We cool a bearing's oil bath with water tubes that run round the shaft, and this is the innermost tube of each layer.

Its centre line lies 308 mm from the shaft's axis. Both ends enter brass plates 15 mm thick, 13° to either side of the water header's middle. Each hole is 15.2 in diameter and square to the plate. A gasket lies on the far face, so nothing may stand proud there. Three brass stays, at 90°, 180° and 270° from the header, have the same holes. Neighbouring tubes lie 21 mm further out and 20 above and below, and oil must flow between them.

Ten tubes in parallel share 80 L/min of fresh water at 2 bar; they are also to hold 5 bar. The oil is about 20 K warmer than the water. Joints must stay tight for 25 years. Quantity: 250 a year.

One tube goes nearly all the way round, 334°, so the only joints in the water's path are at its two ends. It is copper: annealed tube rolls easily to this radius, brazes to the brass plates and stands fresh water without a coating.

The outside is 15, which leaves 0.1 all round in the holes for the braze. Gaps of 6 and 5 to the neighbouring tubes let the oil through. A wall of 1.5 leaves a bore of 12, or 113 mm². At 8 L/min the water runs at 0.000133/(113·10⁻⁶) = 1.2 m/s. At 5 bar the wall sees only 0.5·12/(2·1.5) = 2 MPa.

The last 15 at each end is straight, because a curved end would make the gap for the braze uneven. It is as long as the plate is thick, so it ends flush under the gasket.

The curved part gives π·0.015·1.80 = 0.085 m² of cooling surface.

The model, in CadQuery:

```python
"""Inner hoop."""

import cadquery as cq

COOLER_SPREAD = 13
HOOP_R = 308
HOOP_D = 15
HOOP_T = 1.5
HOOP_PITCH = 21
HOOP_COLUMNS = 4
HOOP_RS = [HOOP_R + k * HOOP_PITCH for k in range(HOOP_COLUMNS)]
TUBE_SHEET_T = 15


def annulus(outer, inner, r):
    """A ring on the XZ plane, r out from the z axis."""
    return cq.Workplane("XZ").moveTo(r, 0).circle(outer).circle(inner)


r = HOOP_RS[0]

ring = annulus(HOOP_D / 2, HOOP_D / 2 - HOOP_T, r)

hoop = ring.revolve(360 - 2 * COOLER_SPREAD, (0, 0, 0), (0, 1, 0)).rotate(
    (0, 0, 0), (0, 0, 1), COOLER_SPREAD
)

# straight ends that pass through the tube sheet
start = (
    annulus(HOOP_D / 2, HOOP_D / 2 - HOOP_T, r)
    .extrude(TUBE_SHEET_T)
    .rotate((0, 0, 0), (0, 0, 1), COOLER_SPREAD)
)
end = (
    annulus(HOOP_D / 2, HOOP_D / 2 - HOOP_T, r)
    .extrude(-TUBE_SHEET_T)
    .rotate((0, 0, 0), (0, 0, 1), -COOLER_SPREAD)
)

tube = hoop.union(start).union(end)

result = tube
```
